With this part a locksmith's finger puts torque on a car lock through a flat tool body. It folds down along the tool for storage. Sizes in mm, from the hinge axis, which runs across the body.

- Body at the hinge: 18.5 wide; its top face is 1.3 above the axis, its back 1.7 below, and its rear end 1.4 behind.
- Behind the body lies a fixed plate, 27 wide: it begins 1.8 behind the axis, and its top is 0.7 below. The hinge must swing clear of it.
- Hinge: a 1 m6 pin stands 2.55 out of each side of the body.
- Folded, it lies over sliding levers whose tops are 0.3 above the axis. Grips stand in the way from 64 behind the axis. Its top may reach 6 above the axis.
- In use it stands upright and must stop just past 90°. A 5 N sideways push, parallel to the axis, must give at least 0.2 Nm about the body's length.
- It must stay at any angle against its own weight.
- Handled wet; 2,000 a year, with no dies of its own.

A single spring-tempered sheet can be lever, hinge and brake. I use 2 mm 420 stainless, laser cut, hardened to 42 HRC and polished.

The end lies 62.9 mm from the axis. A push 10 mm short of it gives 5 × 52.9 = 264.5 Nmm, or 0.26 Nm.

A 3 mm slit ending in a 9.5 mm hole makes a fork. Its ears are 17.9 mm apart, so the body spreads them 0.3 mm a side, and their friction holds the handle. I estimate 20 N a leg and 11 Nmm of friction, against 4 Nmm of weight; this needs a test. Beside the hole each leg is 3.25 mm wide and sees 20 × 44.3/3.52 = 252 MPa from the grip.

The ears curl down 40° to the pins, at an inside radius of 3 mm. Their 1.05 mm holes are drilled after curling, and rounded tips lead the fork onto the body. Heels inside the curls land on the body's top face at 93°.

The part in CadQuery (millimetres):

```python
"""Tension handle, folded, with its ears free.

The hinge axis lies at x = PIN_X, z = PIN_Z, not at the origin; x runs to the rear and z up.
"""

from math import cos, radians, sin
import cadquery as cq

HEAD_W = 18.5
HANDLE_T, HANDLE_Z, HANDLE_END, HANDLE_W, HANDLE_R, EDGE_R = 2, 2.2, 112, 16, 2.5, 0.3
FORK_X, FORK_END, FORK_SLANT, FORK_W, FORK_R = 54.5, 59.3, 2, 23, 1.5
ROOT_R, SLIT_W, SLIT_R, EYE_X, EYE_D = 1, 3, 0.7, 93.4, 9.5
EAR_R, EAR_ANGLE, EAR_END, TIP_R = 3, 40, 1.35, 0.8
GRIP = 0.3  # the slit fork is a friction spring; each ear is drawn free, so far into the body
HEEL_W, HEEL_ANGLE = 0.7, 21.5  # a heel inside the curl of each ear lands on the body as the handle comes upright
PIN_X = 49.1
PIN_Z = 1.7
PIN_HOLE = 1.05
EAR_Y, EAR_MID, CURL_Z = HEAD_W / 2 - GRIP, EAR_R + HANDLE_T / 2, HANDLE_Z - EAR_R
EAR_FLAT = (CURL_Z + EAR_MID * cos(radians(EAR_ANGLE)) - PIN_Z) / sin(radians(EAR_ANGLE))  # from the curl to the pin
EAR_X = PIN_X + EAR_MID * sin(radians(EAR_ANGLE)) + EAR_FLAT * cos(radians(EAR_ANGLE))


def handle_opening():
    """The mouth of the fork, with the slit and the eye behind it."""
    start = cq.Workplane("XY", origin=(EAR_X, 0, HANDLE_Z))
    slit = start.box(EYE_X - EAR_X, SLIT_W, HANDLE_T, centered=(False, True, False))
    eye = cq.Workplane("XY", origin=(EYE_X, 0, HANDLE_Z)).circle(EYE_D / 2).extrude(HANDLE_T)
    return (
        start.box(FORK_X - EAR_X, 2 * EAR_Y, HANDLE_T, centered=(False, True, False))
        .edges("|Z and >X").fillet(ROOT_R)
        .union(slit)
        .edges("|Z")
        .edges(cq.selectors.BoxSelector((FORK_X - 0.1, -SLIT_W, 0), (FORK_X + 0.1, SLIT_W, 2 * HANDLE_END)))
        .fillet(SLIT_R)
        .union(eye)
    )


def handle_ear():
    """The ear on the +y side: curl, heel and flat with its round tip."""
    width, middle = FORK_W / 2 - EAR_Y, (FORK_W / 2 + EAR_Y) / 2
    length = EAR_FLAT + EAR_END
    curl = (0, -EAR_MID), (-1, -EAR_MID)
    section = cq.Sketch().rect(width, HANDLE_T).vertices(">Y").fillet(EDGE_R)

    bend = (
        cq.Workplane("YZ", origin=(EAR_X, middle, CURL_Z + EAR_MID))
        .placeSketch(section)
        .revolve(EAR_ANGLE, *curl)
    )
    heel = (
        cq.Workplane("YZ", origin=(EAR_X, EAR_Y, CURL_Z + EAR_MID))
        .moveTo((EDGE_R - HEEL_W) / 2, 0)
        .rect(HEEL_W + EDGE_R, HANDLE_T)
        .revolve(HEEL_ANGLE, *curl)
    )
    # round tips, which lead the fork on
    tip = (
        cq.Workplane("XY", origin=(-EAR_END, middle, 0))
        .box(length, width, HANDLE_T, centered=(False, True, True))
        .edges("|Z and <X").fillet(TIP_R)
    )
    flat = (
        cq.Workplane("YZ", origin=(-EAR_END, middle, 0))
        .placeSketch(section)
        .extrude(length)
        .intersect(tip)
        .rotate((0, 0, 0), (0, 1, 0), -EAR_ANGLE)
        .translate((PIN_X, 0, PIN_Z))
    )
    return bend.union(flat).union(heel)


handle = (
    cq.Workplane("XY", origin=(0, 0, HANDLE_Z))
    .polyline([
        (EAR_X, -FORK_W / 2), (FORK_END, -FORK_W / 2),
        (FORK_END + FORK_SLANT, -HANDLE_W / 2), (HANDLE_END, -HANDLE_W / 2),
        (HANDLE_END, HANDLE_W / 2), (FORK_END + FORK_SLANT, HANDLE_W / 2),
        (FORK_END, FORK_W / 2), (EAR_X, FORK_W / 2),
    ])
    .close()
    .extrude(HANDLE_T)
    .edges("|Z")
    .edges(cq.selectors.BoxSelector((FORK_X, -FORK_W, 0), (EYE_X, FORK_W, 2 * HANDLE_END)))
    .fillet(FORK_R)
    .edges("|Z and >X").fillet(HANDLE_R)
    .cut(handle_opening())
    .faces(">Z").edges("not <X").fillet(EDGE_R)  # polished edge
)

ear = handle_ear()
pin_hole = cq.Workplane("XZ", origin=(PIN_X, 0, PIN_Z)).circle(PIN_HOLE / 2).extrude(FORK_W, both=True)

result = handle.union(ear).union(ear.mirror("XZ")).cut(pin_hole)
```
